The motor controllers of a four-fan aircraft sit beside the fans, each on a shelf that sticks out from its fan's cage.

1. Datum: the fan cage's centre. X is negative toward the middle of the craft.
2. The shelf lies on the cage's upper ring, which spans X = -73 to -91 mm on the centreline. The ring has 3.4 mm holes at X = -81, Y = -13, 0 and 13 mm, over pilot holes for 3 mm screws in a column below.
3. The controller is 58 x 55 mm and 135 g with its capacitors. Its 3 mm mounting holes are at X = -93 and -143, Y = ±23 mm. One of the four has to be tied on instead, with its near end at X = -103 mm.
4. A 43 x 20 mm regulator of 22 g hangs under two of the shelves.
5. Nothing may reach over the fan's opening, 73 mm from the centre.
6. In a fast climb the loads rise to 1.9 g. Four a year.

Held at one end only, the shelf has to be stiff but light: 6.4 mm plywood, 93 x 55 mm. The load is small. A tied controller weighs 2.5 N in a climb, about 56 mm from the screws, which is some 140 N mm on a full-width section of 375 mm³.

The inner edge stops at X = -75 mm, 2 mm outside the fan's opening. The far end, at -168 mm, reaches past a tied controller's end at -161 mm. The width equals the controller's, so cable ties run straight down its sides and round the shelf.

Three countersunk holes take the screws into the column. Under each countersink 4.7 mm of wood remains. Four plain 3.4 mm holes match the controller.

The outline is laser-cut. The holes are narrower than the sheet is thick, and the beam would leave them tapered, so they are drilled in a jig.

CAD program (CadQuery, mm):

```python
"""Controller plate. X and Y run from the cage's centre; z = 0 is the underside, which lies on the ring."""

import cadquery as cq

CLEAR_D = 3.4
SINK_D = 6.7
THICK_PLY = 6.4
PLATE_X, PLATE_W = (-168, -75), 55
TRUNNION_R = 81
TRUNNION_PITCH = 13
ESC_L = 58
ESC_AT = -89
ESC_HOLES = [(x, y) for x in (-4, 4 - ESC_L) for y in (-23, 23)]
PLATE_HOLES = [(ESC_AT + x, y) for x, y in ESC_HOLES]


def trunnion_screws(end):
    """The three screws on the cage's side away from (1) or toward (-1) the middle of the craft."""
    return [(end * TRUNNION_R, k * TRUNNION_PITCH) for k in (-1, 0, 1)]


plate = (
    cq.Workplane("XY", origin=(PLATE_X[0], 0, 0))
    .box(PLATE_X[1] - PLATE_X[0], PLATE_W, THICK_PLY, centered=(False, True, False))
    .edges("|Z")
    .fillet(1.5)
    .faces(">Z")
    .workplane(origin=(0, 0, 0))
    .pushPoints(PLATE_HOLES)
    .hole(CLEAR_D)
    .faces(">Z")
    .workplane(origin=(0, 0, 0))
    .pushPoints(trunnion_screws(-1))
    .cskHole(CLEAR_D, SINK_D, 90)
)

result = plate
```
